Upper half of a wind generator's turning case. It carries the wind rotor and shuts out rain.

Heights in mm from the seam; angles from +x:
- Lower half: 220 across, bore 199 × 7.5 deep. Round the bore's mouth a 1.5 mm O-ring lies in a groove 203 across and 1.15 deep; this half's face squeezes it. Eight M4 threads on a 209 circle, from 0°. A 3 mm pin stands 8 high at radius 105, 11°.
- Bearing, 72 × 17, from 22 to 39, where the fixed shaft ends. The lower bearing's middle is at −34.5.
- Magnet ring: steel disc 180 across, back at 21.25, six M4 screws on an 87 circle, from 9°. Cage 186, fixed winding 190 across.
- Rotor foot, at 43: recess 64 × 6 deep, four M8 bolts on a 100 circle, from −98°.
- Storm: 1,200 N sideways at 604.
- Magnets pull the halves together with 1.5 kN; parting them must be controlled.
- Up to 720 rpm, −20 to +40 °C, IP54.
- 2,000 yearly.

The storm loads this half's bearing with 1,200 × 639 / 65 = 11.8 kN. The difference from the wind's own force, 10.6 kN, crosses the seam. A spigot 7 mm long takes it, so the small screws needn't. At 198.97 mm it has 0.03 mm of play, and it is turned in one chucking with the bearing seat, so the two bearings line up.

I cast it in A356 in a gravity die: a closed bell, thick in the middle and thin outside, would waste most of a billet. All but the ceiling is then turned.

The boss is 118 mm wide. It leaves 23 mm round the bearing, enough for the foot's M8 threads, 14 mm deep. A 63.9 mm pilot centres the foot. From the boss the roof slopes down to the rim and sheds water; it is about 3.6 mm thick at the edge of the magnet disc's recess.

The M4 heads sit in counterbores. Four M5 threads between them take jacking screws, which lower or part the halves against the magnets. One off-centre pin hole fixes their angle.

The model, in CadQuery:

```python
"""Upper case. Here z = 0 lies 97 mm below the seam."""

import math
import cadquery as cq


class BoltCircle:
    def __init__(self, radius, count, first, d, length):  # first: the angle of the first bolt; d and length are the bolt's
        self.radius, self.count, self.first, self.d, self.length = radius, count, first, d, length


CASE_D, BOSS_D = 220, 118
SEAM_Z = 97
RIM_TOP = 118
CASE_TOP = 140
UPPER_CONE_H = 10
BOSS_FILLET = 8
RIM_ROUND = 1
CASE_BORE, SPIGOT_D, SPIGOT_H = 193, 199, 7  # turned in matched pairs: it lines up the two bearings, and carries 11 kN in a storm
CASE_SCREWS = BoltCircle(radius=104.5, count=8, first=0, d=4, length=25)  # sunk in from above and set in sealant
CASE_SCREW_Z = 113
CASE_SINK_D = 8
DOWEL, DOWEL_HOLE_D = BoltCircle(radius=105, count=1, first=11, d=3, length=16), 3.2  # the halves shut one way only, north to south
JACKS = BoltCircle(CASE_SCREWS.radius, count=4, first=67.5, d=5, length=8)  # plugged threads, to jack against the magnets' 1.5 kN
BEARING_D = 72
BEARING_W = 17
UPPER_BEARING_Z = 119
SHOULDER_D = 63
SEAT_PRESS = 0.02
SLIP, PILOT_PLAY = 0.03, 0.1  # on the diameter
TOOL_R = 0.4  # in the inside corners of turned faces
SHAFT_THREAD = 30
GLAND_THREAD = 16
STATOR_T = 12
AIR_GAP = 1.25
MAGNET_T = 8
DISC_D = 180
DISC_T = 6
DISC_SCREWS = BoltCircle(radius=43.5, count=6, first=9, d=4, length=16)
DISC_PLAY, DISC_SUNK, DISC_TAP_L = 0.6, 2.5, 11  # each disc is centred in a turned recess
FOOT_BOLTS = BoltCircle(radius=50, count=4, first=-98, d=8, length=30)
FOOT_TAP_L = 14
FOOT_PILOT_D = 64
FOOT_PILOT_H = 3
CLEARANCE = {4: 4.5, 5: 5.5, 6: 6.6, 8: 9, 12: 13.5}  # ISO 273
PITCH = {4: 0.7, 5: 0.8, 6: 1, 8: 1.25, GLAND_THREAD: 1.5, SHAFT_THREAD: 1.5}
TAP_DRILL = {4: 3.3, 5: 4.2, 6: 5, 8: 6.8}
DRILL_POINT = 0.3  # of the diameter, at 118 degrees
FLOOR = STATOR_T / 2 + AIR_GAP + MAGNET_T + DISC_T  # from the seam to each disc's seat
SHAFT_TOP = UPPER_BEARING_Z + BEARING_W
DISC_RECESS_D = DISC_D + DISC_PLAY
CEILING_Z = SHAFT_TOP + 1.5
DOWEL_IN = DOWEL.length / 2 + 1  # depth of its hole in each half


def polar(radius, angle, z=0):
    return (radius * math.cos(math.radians(angle)), radius * math.sin(math.radians(angle)), z)


def circle_of(pattern, z=0, flip=False):
    """The places on a bolt circle, looking up, or down if flipped."""
    return [
        cq.Location(polar(pattern.radius, pattern.first + 360 * k / pattern.count, z), (180 * flip, 0, 0))
        for k in range(pattern.count)
    ]


def half_section(*corners):
    """The half section of a round piece, from corners (diameter, z) or (diameter, z, radius)."""
    points = [(d / 2, z) for d, z, *_ in corners]
    section = cq.Sketch().polygon(points + points[:1])
    for d, z, *radius in corners:
        if radius:
            section = section.vertices(cq.selectors.NearestToPointSelector((d / 2, z, 0))).fillet(radius[0]).reset()
    return section


def turned(*corners):
    """A round piece about the Z axis, from the corners of its half section."""
    return cq.Workplane("XZ").placeSketch(half_section(*corners)).revolve(360, (0, 0, 0), (0, 1, 0))


def core_depth(d, depth):
    return depth + 3 * PITCH[d]


def blind_hole(d, depth):
    """A blind hole from z = 0 down, with the drill's point."""
    return turned((0, 0), (d, 0), (d, -depth), (0, -depth - DRILL_POINT * d))


def tapped_hole(d, depth):
    core, core_l = TAP_DRILL[d], core_depth(d, depth)
    return turned((0, 0), (d, 0), (d, -depth), (core, -depth), (core, -core_l), (0, -core_l - DRILL_POINT * core))


seat, floor_z, spigot, pilot = BEARING_D - SEAT_PRESS, SEAM_Z + FLOOR, SPIGOT_D - SLIP, FOOT_PILOT_D - PILOT_PLAY
case = turned(
    (0, CASE_TOP + FOOT_PILOT_H), (pilot, CASE_TOP + FOOT_PILOT_H, 1), (pilot, CASE_TOP, TOOL_R), (BOSS_D, CASE_TOP, 2),
    (BOSS_D, RIM_TOP + UPPER_CONE_H, BOSS_FILLET / 2), (CASE_D, RIM_TOP, RIM_ROUND), (CASE_D, SEAM_Z, 0.5),
    (spigot, SEAM_Z, TOOL_R), (spigot, SEAM_Z - SPIGOT_H, 0.5), (CASE_BORE, SEAM_Z - SPIGOT_H, 0.3),  # the inside
    (CASE_BORE, floor_z - DISC_SUNK, 4), (DISC_RECESS_D, floor_z - DISC_SUNK, 0.3), (DISC_RECESS_D, floor_z, TOOL_R), (seat + 1, floor_z),
    (seat, floor_z + 1), (seat, SHAFT_TOP, TOOL_R), (SHOULDER_D, SHAFT_TOP), (SHOULDER_D - 2, CEILING_Z, 2), (0, CEILING_Z))

top = cq.Workplane("XY", origin=(0, 0, CASE_TOP))
case = (
    case.copyWorkplane(top)
    .polarArray(CASE_SCREWS.radius, CASE_SCREWS.first, 360, CASE_SCREWS.count)
    .cboreHole(CLEARANCE[CASE_SCREWS.d], CASE_SINK_D, CASE_TOP - CASE_SCREW_Z)
)
case = (
    case.copyWorkplane(top)
    .polarArray(JACKS.radius, JACKS.first, 360, JACKS.count)
    .cboreHole(JACKS.d, CASE_SINK_D, CASE_TOP - CASE_SCREW_Z)
)

for hole, places in (
    (blind_hole(DOWEL_HOLE_D, DOWEL_IN), circle_of(DOWEL, SEAM_Z, flip=True)),
    (tapped_hole(DISC_SCREWS.d, DISC_TAP_L), circle_of(DISC_SCREWS, floor_z, flip=True)),
    (tapped_hole(FOOT_BOLTS.d, FOOT_TAP_L), circle_of(FOOT_BOLTS, CASE_TOP)),
):
    for place in places:
        case = case.cut(cq.Workplane(obj=hole.val().moved(place)))

result = case
```
